Under the heel of a prosthetic foot, 400 a year, a pad has to soften a landing of 1,600 N at each step, with the toe up to 15° high, and keep the hard sole's edge off the ground in wet and salty use. It is bonded to the sole's underside, which is at least 45 mm wide with a round end of 22.5 mm radius; from that end the face runs level for 17 mm, 7 mm above the floor, and then climbs forward at 17° for 33 mm before the arch begins. Two nut flanges stand 3 mm out of the sloping part, 11 mm up the slope and 21 mm apart, each 24 mm across with outer flats 41.8 mm apart over the pair, and thinning to 1 mm at the rim.

Natural rubber of Shore A 70 is pressed in a two-part mould that parts along the bonded face, so the tread comes out clean.

The pad is a wedge that fills the slope, about 9 mm thick in front and 4 at the heel's end. Its tread is a rocker that stands on the floor 16 mm ahead of that end, with a radius of 80 mm ahead and 45 behind. With the toe up by 15°, the sole's edge clears the ground by 45 − (15.9 sin 15° + 38.1 cos 15°) = 4.1 mm, and by about 2 mm once the rubber is squeezed by 2.

A pocket with 0.15 mm of play beds the nut flanges and leaves about 5 mm of rubber beneath them on the tread. Beside a tread 26 mm wide, the sides rise at 30° to a thin rim.

CAD program (OpenSCAD, mm):

```openscad
// Heel pad. x runs across the foot, y to the rear, z up from the floor; the heel's end lies at y = 38.9.

$fn = 180;

TAIL_SLOPE = 17;  // the sole's heel falls to the rear
BEND_Y = 17.5;  // centre of the bend in the carbon spring above the heel; the sole is placed from it
BEND_Z = 65.2;
OUTER_R = 45;
HEEL_BOLT_AT = 10;
HEEL_BOLT_PITCH = 21;
BARREL_HOLE = 12;
BARREL_PLAY = 0.05;
NUT_FLANGE_D = 24;
NUT_FLANGE_T = 3;
NUT_RIM_T = 1;
NUT_PLAY = 0.2;  // the flanges bear on the sole's unbroken plies, and lie flat to flat, so that each keeps the other from turning
PAD_FROM = -12;
PAD_INSET = 0.5;
PAD_CORNER = 3;
ROCKER_Y = 23;  // where it stands on the floor, and its radii ahead and behind
ROCKER_FRONT_R = 80;
ROCKER_BACK_R = 45;
TREAD_HALF = 13;  // beside the tread it rises to a thin rim
TREAD_BEVEL = 30;
TREAD_BLEND = 10;
POCKET_PLAY = 0.15;  // it beds the T-nuts' flanges in a pocket
POCKET_DRAFT = 20;
TONGUE_T = 2.5;  // the layer between that spring and the sole
SOLE_T = 7;
HEEL_R = 22.5;
HEEL_ROUND = 15;
HEEL_LEVEL_FROM = 21;  // behind the T-nuts the underside runs level, which leaves the pad its thickness
SOLE_R = OUTER_R + TONGUE_T;  // from the centre of the bend down to the sole
NUT_AF = HEEL_BOLT_PITCH - NUT_PLAY;
BARREL_D = BARREL_HOLE - BARREL_PLAY;

// A point of the tail's side view, as [y, z] of the part.
function seen(y, z) = [
    BEND_Y + y * cos(TAIL_SLOPE) + z * sin(TAIL_SLOPE),
    BEND_Z - y * sin(TAIL_SLOPE) + z * cos(TAIL_SLOPE)
];

SOLE_START = seen(HEEL_ROUND + HEEL_R, -SOLE_R);
HEEL_LEVEL = seen(HEEL_LEVEL_FROM, -SOLE_R - SOLE_T);

// Just inside the sole's outline, to the end of its level underside.
module pad_plan() {
    half = HEEL_R - PAD_INSET;
    front = seen(PAD_FROM, -SOLE_R - SOLE_T)[0];
    end = SOLE_START[0] - (SOLE_START[1] - HEEL_LEVEL[1]) * tan(TAIL_SLOPE);
    hull() {
        translate([0, end - half]) circle(half);
        for (side = [1, -1])
            translate([side * (half - PAD_CORNER), front + PAD_CORNER]) circle(PAD_CORNER);
    }
}

// Across the rocker where it stands on the floor.
module pad_section() {
    half = HEEL_R + 1;
    rim = (half - TREAD_HALF) * tan(TREAD_BEVEL);
    hull() {
        for (side = [1, -1])
            translate([side * (TREAD_HALF - TREAD_BLEND * tan(TREAD_BEVEL / 2)), TREAD_BLEND])
                circle(TREAD_BLEND);
        polygon([[half, rim], [half, 4 * SOLE_T], [-half, 4 * SOLE_T], [-half, rim]]);
    }
}

// The section rolled ahead and behind, each way about its own axis.
module rocker() {
    hull()
        for (roll = [[ROCKER_FRONT_R, -1], [ROCKER_BACK_R, 1]])
            translate([0, ROCKER_Y, roll[0]])
                rotate([0, 90, 0])
                    rotate_extrude(angle = roll[1] * 45, $fn = 360)
                        translate([roll[0], 0]) rotate(90) pad_section();
}

// Side view of the room above the sole's underside at the heel.
module over_pad() {
    front = seen(2 * PAD_FROM, -SOLE_R - SOLE_T);
    reach = 3 * HEEL_R;
    polygon([front, HEEL_LEVEL, [reach, HEEL_LEVEL[1]], [reach, 2 * HEEL_R], [front[0], 2 * HEEL_R]]);
}

// The room for both T-nuts' flanges.
module pad_pocket() {
    rim = NUT_FLANGE_D / 2 + POCKET_PLAY;
    rise = 2 * NUT_RIM_T;
    intersection() {
        translate([0, BEND_Y, BEND_Z])
            rotate([-TAIL_SLOPE, 0, 0])
                for (side = [1, -1])
                    translate([side * HEEL_BOLT_PITCH / 2, HEEL_BOLT_AT, -SOLE_R - SOLE_T])
                        rotate_extrude()
                            polygon([
                                [0, -NUT_FLANGE_T],
                                [BARREL_D / 2, -NUT_FLANGE_T],
                                [rim, -NUT_RIM_T],
                                [rim + rise * tan(POCKET_DRAFT), rise - NUT_RIM_T],
                                [0, rise - NUT_RIM_T]
                            ]);
        cube([HEEL_BOLT_PITCH + NUT_AF + 2 * POCKET_PLAY, 4 * HEEL_R, 2 * HEEL_R], center = true);
    }
}

difference() {
    intersection() {
        rocker();
        linear_extrude(2 * HEEL_R, center = true) pad_plan();
    }
    rotate([90, 0, 90]) linear_extrude(4 * HEEL_R, center = true) over_pad();
    pad_pocket();
}
```
